Two lengths of 12.7 × 0.8 mm copper water tube meet end to end on the outside of a vacuum pump, and this part lines them up and makes the joint tight. The tubes are curved to a centreline radius of 281.5 mm, lie only 0.1 mm off the steel wall they cool, and leave a gap of 2.1 mm between their ends, so nothing at the joint may stand outside 12.7 mm. Water passes at 6 L/min, up to 6 bar and 56 °C, with little pressure to spare; each pump has five such joints, which makes 300 a year.

A sleeve over the tubes would lift them off the wall, so this ferrule goes inside. Its collar, 12.7 mm across and 2 mm long, is flush with the tubes and stops both at the right depth.

On each side a 10.9 mm spigot enters the 11.1 mm bore with 0.1 mm all round for silver braze. The spigot is straight and the tube is not: 7 mm from the middle the tube has curved away by 7² / (2 × 281.5) = 0.09 mm, which just fits that gap. The last millimetre therefore tapers to 10.3 mm, which also leads it in.

The 9.3 mm bore leaves 0.8 mm of wall in the spigot, and water passes at 100 / 0.68 = 147 cm/s over only 16 mm. At 6 bar the tubes are pushed apart with 0.6 × 97 = 58 N, little for a brazed joint. Copper matches the tubes and brazes with them. It is turned from bar, one spigot in each chucking.

The part in build123d (millimetres):

```python
"""Coil ferrule. It lies inside a splice, so that the coil stays flat on the shell; both tubes stop on its collar."""

from build123d import *

TUBE_D = 12.7
FERRULE_BORE = 9.3
FERRULE = [(TUBE_D / 2, 1), (5.45, 1), (5.45, 7), (5.15, 8)]  # from its middle: collar, spigot, lead-in


def turned(outside, inside=None):
    """Revolves rows of (radius, height), both listed upward."""
    inside = inside or [(0, outside[0][1]), (0, outside[-1][1])]
    with BuildPart() as p:
        with BuildSketch(Plane.XZ):
            Polygon(*outside, *inside[::-1], align=None)
        revolve(axis=Axis.Z)
    return p.part


end = FERRULE[-1][1]

result = turned([(r, -z) for r, z in FERRULE[::-1]] + FERRULE, [(FERRULE_BORE / 2, -end), (FERRULE_BORE / 2, end)])
```
